At the rear of a valve block, one piece has to do three jobs: stop the block from turning on its rod, keep a valve sleeve in, and stop the valve's slider if its link comes off.

The datum is the rod's axis on the block's rear face. The rod is 14.25 mm, with a keyway on top, 3 mm wide and 1.2 mm deep. The sleeve's 16 mm flange lies flush with the face, centred 26 mm above the rod. In it is a 9.6 mm pocket, open to the rear, that must drain. M4 tapped holes are at 12.5 mm each side, 19 mm up. The block's top is 38 mm up.

A 22 mm disc spring around the rod presses the piece against the block with 2.5 kN, up to 3.2 kN. The sleeve is pressure-balanced and pushes only lightly. The block may turn 1° each way at most. Cabin roof, -54 to +82 °C. Quantity: 300 a year.

Everything here is a flat outline, so the plate is laser cut from 1.5 mm 304 sheet, with no bending and no coating to wear under the spring.

The rod passes through a 14.55 mm hole. A 2.9 mm wide tang reaches 1 mm into the keyway. Its play of 0.05 mm each side, at about 6.6 mm radius, lets the block turn 0.4°. A 2.8 mm tang would do only at exact widths: laser cutting to the usual ±0.1 mm can leave it 2.7 mm wide, and its play of 0.15 mm then lets the block turn 1.3°, 0.3° too far. So the tang is 2.9 mm and held to ±0.05 mm, which a fine laser cut can do in sheet this thin, and each tang is gauged; at its narrowest, 2.85 mm, it lets the block turn 0.7° in the 3 mm keyway. The rod's designer is asked to hold the keyway to 3 mm, +0.05/0: the widest keyway then lets the narrowest tang turn 0.9°, and the narrowest still takes the widest tang, 2.95 mm.

The plate runs from 12 mm below the axis, enough to support the whole rim of the spring, to 36 mm above it, where it covers the sleeve's flange and stays below the block's top. Two 4.5 mm holes take the M4 screws, and the corners are rounded to 6 mm.

Covering the pocket gives the slider its stop but would also trap water and oil. A 1.5 mm hole near the pocket's lowest point vents and drains it.

CAD program (FreeCAD, mm):

```python
"""Locking plate."""

import FreeCAD as App
import Part
from FreeCAD import Vector

SPOOL_Z = 26
SLEEVE_FLANGE_D = 16
SLEEVE_POCKET_D = 9.6
TAIL_D = 14.25
LOCK_T = 1.5
KEY_W = 3
KEY_DEPTH = 1.2
LOCK_SCREWS, LOCK_R, LOCK_EAR_R, LOCK_VENT_D = [(-12.5, 19), (12.5, 19)], 12, 5, 1.5


def locking_plate():
    (x, y), top = LOCK_SCREWS[1], SPOOL_Z + SLEEVE_FLANGE_D / 2 + 2
    half = [(LOCK_R - 1, -LOCK_R), (x + LOCK_EAR_R + 1, y + 1), (SLEEVE_FLANGE_D / 2, top)]
    points = [Vector(u, v, 0) for u, v in half] + [Vector(-u, v, 0) for u, v in reversed(half)]
    plate = Part.Face(Part.makePolygon(points + points[:1])).extrude(Vector(0, 0, LOCK_T))
    corners = [e for e in plate.Edges if e.BoundBox.ZLength > LOCK_T / 2]
    plate = plate.makeFillet(LOCK_EAR_R + 1, corners)

    plate = plate.cut(Part.makeCylinder(TAIL_D / 2 + 0.15, LOCK_T))
    width = KEY_W - 0.1  # the tang's width is held to 0.05 either way
    tang = Part.makeBox(width, 2 * KEY_DEPTH, LOCK_T, Vector(-width / 2, TAIL_D / 2 - KEY_DEPTH + 0.2, 0))
    plate = plate.fuse(tang).removeSplitter()

    # the plate covers the spool's end; this vents and drains its pocket
    vent = Part.makeCylinder(LOCK_VENT_D / 2, LOCK_T, Vector(0, SPOOL_Z - SLEEVE_POCKET_D / 2 + LOCK_VENT_D / 2, 0))
    screws = [Part.makeCylinder(4.5 / 2, LOCK_T, Vector(u, v, 0)) for u, v in LOCK_SCREWS]
    return plate.cut([vent] + screws)


result = locking_plate()
Part.show(result)
```
